- Lines a mounting hole of a power module, carries the bolt's load past the plastic, holds the housing down and earths the base.
- Datum: bolt axis and the top face of the copper baseplate.
- Baseplate: 7.5 mm reamed hole, plate 2.8 mm thick there. Nothing may stand out below, where the heat sink lies.
- Plastic housing: 10 mm hole; seat 2.7 mm above the datum, in a recess with 13 mm clear.
- Bolt M5 or M6 with a washer up to 12 mm, seated 3.5 mm above the datum. The worst case, M5 at 5 N m, pulls 5 kN.
- Goes in from above and must stay in by itself.
- Dry cabinet, up to 85 °C.
- 200,000 a year.

Three diameters do the three jobs. The spigot, 7.6 mm over a straight knurl, presses into the 7.5 mm hole. It is 2.55 mm long, so it ends about 0.25 mm short of the heat sink, and a 0.2 mm chamfer leads it in.

The 9.7 mm barrel passes the housing's hole with 0.15 mm a side and lands on the copper. Its shoulder has 30 mm², so 5 kN gives 168 MPa there, and the stiff brass spares the plastic. The flange, 11.5 mm across and 0.8 mm thick, overlaps the housing by 0.75 mm all round and brings the bolt's seat to 3.5 mm.

A 6.4 mm bore lets either bolt through. Brass C260 heads well and conducts; nickel plating finishes it. At 200,000 a year I cold head it, knurl included, instead of turning away the bore and steps. The shape has no undercut.

CAD program (CadQuery, mm):

```python
"""Bush, upright on the bolt axis.

z = 0 is the lowest point of the crowned baseplate; the datum, its top face, is at z = 3.
"""

import cadquery as cq

HOLE_D = 6.4
PLATE_T = 3
BUSH_D, BUSH_SUNK, BUSH_LEAD = 7.5, 0.45, 0.2
BUSH_TIGHT = 0.1  # over the crests of a straight knurl
BARREL_D = 9.7
FLANGE_D, FLANGE_T = 11.5, 0.8  # lies on the housing's seat and holds it down
SEAT_Z = 5.7

bush = (
    cq.Workplane("XY", origin=(0, 0, BUSH_SUNK))
    .circle((BUSH_D + BUSH_TIGHT) / 2)
    .extrude(PLATE_T - BUSH_SUNK)
    .faces("<Z")
    .edges()
    .chamfer(BUSH_LEAD)
)
barrel = (
    cq.Workplane("XY", origin=(0, 0, PLATE_T))
    .circle(BARREL_D / 2)
    .extrude(SEAT_Z - PLATE_T)
)
flange = (
    cq.Workplane("XY", origin=(0, 0, SEAT_Z))
    .circle(FLANGE_D / 2)
    .extrude(FLANGE_T)
)

result = bush.union(barrel).union(flange).faces(">Z").workplane().hole(HOLE_D)
```
